- Lowest of three sheets, 9 mm together, that form the deck of a robot's steering sled. Battery and stepper hang under it.
- Datum: the stepper's shaft; y is the direction of travel.
- The two sheets above reach only to x -31 on the battery's side.
- Stepper: 22 mm pilot, M3 on a 31 mm square. Its leads rise at x -23, and their plugs must pass through the deck too.
- Four M4 screws at x -0.5 and 25.5, y ±26, hold blocks above and weights below. The deck must shift 0.8 mm each way in x against them, to set the stepper's pinion to its rack.
- Heads of two M1.6 screws (3 mm wide, 1.6 high) lie under the middle sheet at x 29.75, y ±3.25.
- Battery: 300 g, 68 long in y, x -80 to -25, with a groove between its cells at x -61.75.
- The moving leads must be tied down near that groove.
- At most 100 mm long in y.
- 12 a year.

This is flat work with many holes, so it is laser-cut, from 3 mm acrylic. It is 92 mm long and reaches from x -60 to 34, farther over the battery than the stepper alone would need.

The battery's 3 N hangs about 20 mm outside the full deck. That is some 60 N mm on 3 mm sheet 92 wide, about 0.5 MPa, so even a knock of ten times its weight is harmless. Two slots of 3 x 5 beside the pack take straps round it.

The four M4 holes are slots, 4.4 wide and 6 long, which give the 0.8 mm each way. The stepper's pilot has a 22.2 mm hole, so motor and deck move together. Two 3.6 mm holes swallow the small screw heads.

A notch of 8 x 15 lets the stepper's leads up, plugs and all. Over the groove a rounded tab stands out, with two slots and a 6.6 mm web between them; the tie goes round the web and has room in the groove below.

CAD program (FreeCAD, mm):

```python
"""Battery plate. The stepper's shaft, the brief's datum, is at x 42, y 0 here; z 0 is the underside."""

import FreeCAD as App
import Part
from FreeCAD import Vector

PUSH_PLAY = 0.2
M3_CLEAR = 3.4
M4_CLEAR = 4.4
RACK_MODULE = 1
PINION_TEETH = 18
RACK_W = 7
CAM_RISE = 2
SLED_T = 3
SLED_RIGHT = 76
SLED_FILLET = 4
MESH_SET = 0.8  # the plates shift so far each way to set the rack's backlash
BATTERY_PLATE_LEFT = -18
BATTERY_PLATE_L = 92
LEAD_NOTCH_X = 20.5
LEAD_NOTCH = (8, 15)
LEAD_TAB = (14, 18)
LEAD_WEB = 6.6
LEAD_SLOT = (3, 2.4)
SLED_BLOCK_Z = 20
SLED_BLOCK_T = 12
SLED_SCREWS_X = (41.5, 67.5)
SLED_SCREW_Z = SLED_BLOCK_Z + SLED_BLOCK_T / 2
STEPPER_X = 42
STEPPER_PITCH = 31
STEPPER_PILOT = 22
HOME_PITCH = 6.5
HOME_PRESSED = 11.75
M1_6_HEAD_ROOM = 3.6
CELL_D = 18.5
BATTERY_X = -10.5
STRAP_Z, STRAP_SLOT = (26, -16), (3, 5)
TIE_T = 1.2
PINION_R = RACK_MODULE * PINION_TEETH / 2
RACK_PITCH_X = STEPPER_X + PINION_R
STRAP_X = BATTERY_X + 1.5 * CELL_D
LEAD_TIE_X = BATTERY_X - CELL_D / 2  # over a groove between the cells
HOME_X = RACK_PITCH_X + RACK_W + CAM_RISE + HOME_PRESSED
SLED_SCREWS = [(x, side * SLED_SCREW_Z) for side in (-1, 1) for x in SLED_SCREWS_X]
STEPPER_SCREWS = [(x, y) for x in (-STEPPER_PITCH / 2, STEPPER_PITCH / 2) for y in (-STEPPER_PITCH / 2, STEPPER_PITCH / 2)]
HOME_SCREWS = [(HOME_X, side * HOME_PITCH / 2) for side in (-1, 1)]


def block(x, y, length, width, fillet=0):
    """A block as thick as the plate, centred on x, y, with its upright edges rounded."""
    box = Part.makeBox(length, width, SLED_T, Vector(x - length / 2, y - width / 2, 0))
    if fillet:
        upright = [e for e in box.Edges if e.BoundBox.ZLength > SLED_T / 2]
        box = box.makeFillet(fillet, upright)
    return box


def hole(x, y, diameter):
    return Part.makeCylinder(diameter / 2, SLED_T, Vector(x, y, 0))


def slot(x, y, pitch, width):
    """A round-ended slot along x."""
    a, r = pitch / 2, width / 2
    wire = Part.Wire([
        Part.LineSegment(Vector(x - a, y - r, 0), Vector(x + a, y - r, 0)).toShape(),
        Part.Arc(Vector(x + a, y - r, 0), Vector(x + a + r, y, 0), Vector(x + a, y + r, 0)).toShape(),
        Part.LineSegment(Vector(x + a, y + r, 0), Vector(x - a, y + r, 0)).toShape(),
        Part.Arc(Vector(x - a, y + r, 0), Vector(x - a - r, y, 0), Vector(x - a, y - r, 0)).toShape(),
    ])
    return Part.Face(wire).extrude(Vector(0, 0, SLED_T))


def sled_plate(left, length, home_hole):
    """y is the direction of travel."""
    plate = block((left + SLED_RIGHT) / 2, 0, SLED_RIGHT - left, length, SLED_FILLET)
    cuts = [hole(STEPPER_X, 0, STEPPER_PILOT + PUSH_PLAY)]
    cuts += [hole(STEPPER_X + x, y, M3_CLEAR) for x, y in STEPPER_SCREWS]
    cuts += [slot(x, y, 2 * MESH_SET, M4_CLEAR) for x, y in SLED_SCREWS]
    cuts += [hole(x, y, home_hole) for x, y in HOME_SCREWS]
    cuts += [block(STRAP_X + TIE_T / 2, -z, *STRAP_SLOT) for z in STRAP_Z]
    return plate.cut(cuts)


plate = sled_plate(BATTERY_PLATE_LEFT, BATTERY_PLATE_L, M1_6_HEAD_ROOM)
plate = plate.cut(block(LEAD_NOTCH_X - LEAD_NOTCH[0] / 2, 0, *LEAD_NOTCH, 1))

# the travelling leads are tied to this tab
plate = plate.fuse(block(LEAD_TIE_X, 0, *LEAD_TAB, SLED_FILLET)).removeSplitter()
plate = plate.cut([block(LEAD_TIE_X, side * (LEAD_WEB + LEAD_SLOT[1]) / 2, *LEAD_SLOT) for side in (-1, 1)])

result = plate
Part.show(result)
```
